- Joins three earthing contacts and leads their fault current down to one bolted joint.
- Datum: x from the panel's left side, z up from the floor. It lies on the front of a flat steel wall.
- Contacts: 20 mm square copper ends, flush with the wall and threaded M10, at x 78, 210 and 342, z 1083.
- Lower joint: one M10 bolt at (276, 800), onto a flat bar 30 wide.
- Keep clear of: viewing windows above z 1104; steel feet at x below 58 and above 362; 24 mm rod holes at z 980 under each contact; 23 mm washers at x 245 and 307, z 866.
- Carries 20 kA for one second, otherwise nothing. Dry indoor air.
- Four per lineup, 1200 a year.

One second at 20 kA sets the section. I choose copper 30 × 5, which is 150 mm²: 133 A/mm² heats it by roughly 100 K in that second. At an 11 mm bolt hole only 95 mm² is left, but there the clamped contact carries part of the current.

The width also has to fit. The leg runs down at x 276, between the rod holes, and passes the two washers with 4.5 on each side. The cross arm's top edge stays 6 under the windows, and its ends 5 from the steel feet.

Arm and leg are cut by laser as one flat piece, so there is no joint between them to heat up or work loose. The outer corners have a 3 mm radius. Only the joint faces are tinned, to keep their resistance low over the years.

CAD program (FreeCAD, mm):

```python
"""Earth comb, drawn lying flat: y here is the brief's z, and z runs forward from the wall."""

import FreeCAD as App
import Part
from FreeCAD import Vector

WIDTH = 420
MID = WIDTH / 2
POLES_X = (MID - 132, MID, MID + 132)
BETWEEN_X = (MID - 66, MID + 66)  # half way from pole to pole
CONTACT_Z = 1083
EARTH_WIDE = 30
EARTH_THICK = 5
EARTH_X = BETWEEN_X[1]
EARTH_JOINT_Z = 800
EARTH_HOLE = 11


def rect(u0, u1, v0, v1, radius):
    """A plate of the earth's thickness with rounded corners."""
    box = Part.makeBox(u1 - u0, v1 - v0, EARTH_THICK, Vector(u0, v0, 0))
    corners = [e for e in box.Edges if e.BoundBox.ZLength > EARTH_THICK / 2]
    return box.makeFillet(radius, corners)


def rounds(d, *centres):
    return [Part.makeCylinder(d / 2, EARTH_THICK, Vector(x, y, 0)) for x, y in centres]


half = EARTH_WIDE / 2
comb = rect(POLES_X[0] - half, POLES_X[2] + half, CONTACT_Z - half, CONTACT_Z + half, 3)
comb = comb.fuse(rect(EARTH_X - half, EARTH_X + half, EARTH_JOINT_Z - half, CONTACT_Z, 3)).removeSplitter()
comb = comb.cut(rounds(EARTH_HOLE, (EARTH_X, EARTH_JOINT_Z), *[(x, CONTACT_Z) for x in POLES_X]))

result = comb
Part.show(result)
```
